Two identical pieces, joined face to face, make the free-running wheel of a small indoor tracked robot; at 12,000 pieces a year, this is one of them. Distances run from the joint, outward. A shielded 684 ball bearing, 9 mm across and 4 mm wide, sits at 5 mm, and in the second piece 0.3 mm further out. A 6 mm spacer passes through the middle, and an M4 cap screw's head, 7 x 4 mm, stands on the bearing and must not stick out. A soft tyre of 23.5 mm outer radius occupies 8 to 18 mm and must not creep off outward. The track's guide horns run out to 7.5 mm and reach in to radius 19.35. The wheel carries up to 14 N from the track, shared by both pieces, and the chassis wall stands 28 mm from the joint.

Seven newtons a piece is little, so the quantity decides: moulded ABS, from one tool for both sides. To centre itself on its twin, each piece has a half-round spigot, 1.1 mm high, and a matching half-round recess. Turned over, one enters the other, and the joint is cemented.

Moulded bores scatter, so around its edge the bearing touches only nine small ribs. They stand 0.15 mm tight on the diameter and crush as it goes in. The boss is 15.5 mm deep, and the screw's head ends at 13 mm, inside it. The rim, of 21 mm radius, begins at 8 mm, which leaves an open groove for the horns around a slim hub of 6.5 mm radius. A lip of 22 mm radius outside the tyre stops it from creeping outward. Rim and web are 1.4 to 1.7 mm thick, and the long faces along the axis have about 1° of draft, so that the mould opens without slides.

The model, in FreeCAD:

```python
"""Idler half."""

import math
import FreeCAD as App
import Part
from FreeCAD import Vector

DRAFT = math.tan(math.radians(1))
ROOT_FILLET = 0.4
IDLER_HALF = 19
IDLER_LIP_R = 22
IDLER_RIM_R = 21
IDLER_WALL = 1.7
TYRE_Z = (8, 18)
IDLER_HUB_R, IDLER_BORE_R, IDLER_BOSS_R, IDLER_BOSS_Z, IDLER_DISH_Z = 6.5, 3.3, 8.5, 15.5, 14.7
IDLER_DIMPLES, IDLER_DIMPLE_R, IDLER_DIMPLE_D = 6, 6.8, 1.4
IDLER_LIP, IDLER_RECESS, IDLER_LIP_PLAY = (4.7, 1.1), 1.7, 0.1  # half-round spigot between the hubs
BEARING_OD = 9
BEARING_W = 4
BEARING_Z = 5
BEARING_GRIP, SEAT_RIBS, SEAT_RIB_R = 0.15, 9, 0.4  # only these ribs touch the bearing; they crush, and so take up the moulding's scatter
Z = Vector(0, 0, 1)


def outline(points):
    """A closed outline; a third number rounds that corner."""
    corners = [Vector(p[0], 0, p[1]) for p in points]
    runs = []  # each corner as one point, or as the start, middle and end of its arc
    for i, p in enumerate(points):
        corner = corners[i]
        if len(p) < 3:
            runs.append([corner])
            continue
        radius = p[2]
        back = (corners[i - 1] - corner).normalize()
        ahead = (corners[(i + 1) % len(corners)] - corner).normalize()
        half_angle = back.getAngle(ahead) / 2
        inward = (back + ahead).normalize()
        reach = radius / math.tan(half_angle)
        middle = corner + inward * (radius / math.sin(half_angle) - radius)
        runs.append([corner + back * reach, middle, corner + ahead * reach])
    edges = []
    for i, run in enumerate(runs):
        if len(run) == 3:
            edges.append(Part.Arc(*run).toShape())
        edges.append(Part.LineSegment(run[-1], runs[(i + 1) % len(runs)][0]).toShape())
    return Part.Face(Part.Wire(edges))


def around(shape, count):
    """Copies of a shape, evenly spaced about the axis."""
    return [shape.rotated(Vector(), Z, i * 360 / count) for i in range(count)]


def rim_radius(z):
    """The idler's rim, over which the tyre is stretched."""
    return IDLER_RIM_R - (TYRE_Z[1] - z) * DRAFT


seat, seat_top, shoulder = BEARING_OD / 2 + 0.1, BEARING_Z + BEARING_W, BEARING_OD / 2 - 0.7
rim_in, dish_top = IDLER_RIM_R - IDLER_WALL, IDLER_HALF - 1
section = [(IDLER_BORE_R, 0), (IDLER_BORE_R + 0.1, BEARING_Z - 0.4), (shoulder, BEARING_Z - 0.4), (shoulder, BEARING_Z), (seat, BEARING_Z),
           (seat + (IDLER_BOSS_Z - BEARING_Z) * DRAFT, IDLER_BOSS_Z), (IDLER_BOSS_R, IDLER_BOSS_Z), (IDLER_BOSS_R + 0.3, IDLER_DISH_Z, ROOT_FILLET), (rim_in, dish_top), (rim_in + 0.8, IDLER_HALF),
           (IDLER_LIP_R, IDLER_HALF, 0.4), (IDLER_LIP_R, TYRE_Z[1]), (IDLER_RIM_R, TYRE_Z[1], ROOT_FILLET), (rim_radius(TYRE_Z[0]), TYRE_Z[0]), (rim_in + 0.15, TYRE_Z[0]),
           (rim_in, dish_top - IDLER_WALL, 0.6), (IDLER_BOSS_R, IDLER_DISH_Z - IDLER_WALL), (IDLER_HUB_R, IDLER_DISH_Z - IDLER_WALL, 0.6), (IDLER_HUB_R - 0.25, 0)]
lip_r, lip_h = IDLER_LIP

half = outline(section).revolve(Vector(), Z, 360)

rib_x = (BEARING_OD - BEARING_GRIP) / 2 + SEAT_RIB_R
rib = Part.makeCylinder(SEAT_RIB_R, seat_top - 0.4 - BEARING_Z, Vector(rib_x, 0, BEARING_Z))
rib = rib.fuse(Part.makeCone(SEAT_RIB_R, 0.1, 1, Vector(rib_x, 0, seat_top - 0.4)))  # lead-in
half = half.fuse(around(rib, SEAT_RIBS)).removeSplitter()

dimple = Part.makeCylinder(IDLER_DIMPLE_D / 2, 1, Vector(IDLER_DIMPLE_R, 0, IDLER_BOSS_Z - 1))
half = half.cut(around(dimple, IDLER_DIMPLES))

lip = Part.makeCylinder(lip_r, lip_h, Vector(0, 0, -lip_h))
lip = lip.cut(Part.makeCylinder(IDLER_BORE_R, lip_h, Vector(0, 0, -lip_h)))
lip = lip.rotated(Vector(), Z, 180)  # seam on the side that is cut away
lip = lip.common(Part.makeBox(2 * lip_r, 4 * lip_r, 2 * lip_h, Vector(2 * IDLER_LIP_PLAY, -2 * lip_r, -1.5 * lip_h)))
half = half.fuse(lip).removeSplitter()

recess = Part.makeCylinder(lip_r + IDLER_LIP_PLAY, IDLER_RECESS, Vector(), Z, 180)
half = half.cut(recess.rotated(Vector(), Z, 90)).removeSplitter()

result = half
Part.show(result)
```
